Between the door openings of a gas-tight cabinet, a horizontal rail joins the two jambs and gives the doors above and below a face to seal on; 800 are needed a year. Taking the rail's mid-height, the cabinet's centreline and the frame's front plane as datums, the jambs' edges stand at ±550 mm and are 20 mm deep, the openings begin 43 mm above and below, and the door gaskets press on the front from 26 to 40 mm either way, with a cover strip between them. Centre posts are held by 44 mm wide cleats on the rail's upper and lower sides, from 1.2 to 20 mm back, and someone who pulls a latched door with 150 N puts half of that, 75 N outward, on the middle of the rail.

The rail has to be a flat sealing face and a beam at once. It is a shallow pan, laser-cut and folded from 1.2 mm stainless 304, 1,100 x 86 mm, with 20 mm walls on all four sides.

The end walls match the jambs' depth and are welded to them. The long walls are the seats for the post cleats, and they make the beam: 75 N at mid-span gives 75 x 1,100 / 4 = 20.6 N·m, which on a section modulus of about 274 mm³ is 75 MPa. That counts the ends as free and leaves out any help from the cover, and it is still well under the 205 MPa yield.

Bends with a 1.2 mm inside radius keep the face flat to 40.6 mm from the middle, just beyond the gaskets. At the rail's ends the gaskets run on over the jambs. There the rail's bend, 2.4 mm in outside radius, meets the jamb's of 3.6 mm in a groove 6 mm wide, which would leak. So this seam must also be welded along the front, filled and dressed flush; the weld is not drawn. The corners are relieved so that all four walls can fold, then welded shut.

The model, in FreeCAD:

```python
"""Cross rail, lying on its sealing face: z = 0 is the frame's front plane, and z runs back into the cabinet."""

import FreeCAD as App
import Part
from FreeCAD import Vector

WALL = 1.2
RELIEF_T, CORNER_GAP = 2.5, 0.15  # at folded corners: relief in thicknesses, gap in mm
WIDTH = 1200
JAMB = 50
RETURN = 20
OPENING = 464
TIER = 550


def rounded_block(length, w, h, z, radius):
    """A block along x that stands at height z, with its two long bottom edges rounded."""
    block = Part.makeBox(length, w, h, Vector(-length / 2, -w / 2, z))
    edges = [e for e in block.Edges
             if abs(e.CenterOfMass.x) < 1e-6 and abs(e.CenterOfMass.z - z) < 1e-6]
    return block.makeFillet(radius, edges)


def folded(w, h, t, length):
    """A strip bent to a U that stands on its web, centred along x. Inside radii are t."""
    outside = rounded_block(length, w, h, 0, 2 * t)
    inside = rounded_block(length + 2, w - 2 * t, h, t, t)
    return outside.cut(inside)


l = WIDTH - 2 * JAMB
w = TIER - OPENING
h = RETURN
t = WALL
relief = RELIEF_T * t

strips = []
for width, length, angle in ((w, l, 0), (l, w, 90)):
    strip = folded(width, h, t, length - 2 * (t + CORNER_GAP))
    for x in (-length / 2, length / 2):
        corner = Vector(x - relief, -(l + w) / 2, -relief)
        strip = strip.cut(Part.makeBox(2 * relief, l + w, 2 * relief, corner))
    strips.append(strip.rotated(Vector(0, 0, 0), Vector(0, 0, 1), angle))

pan = strips[0].fuse(strips[1]).removeSplitter()

result = pan
Part.show(result)
```
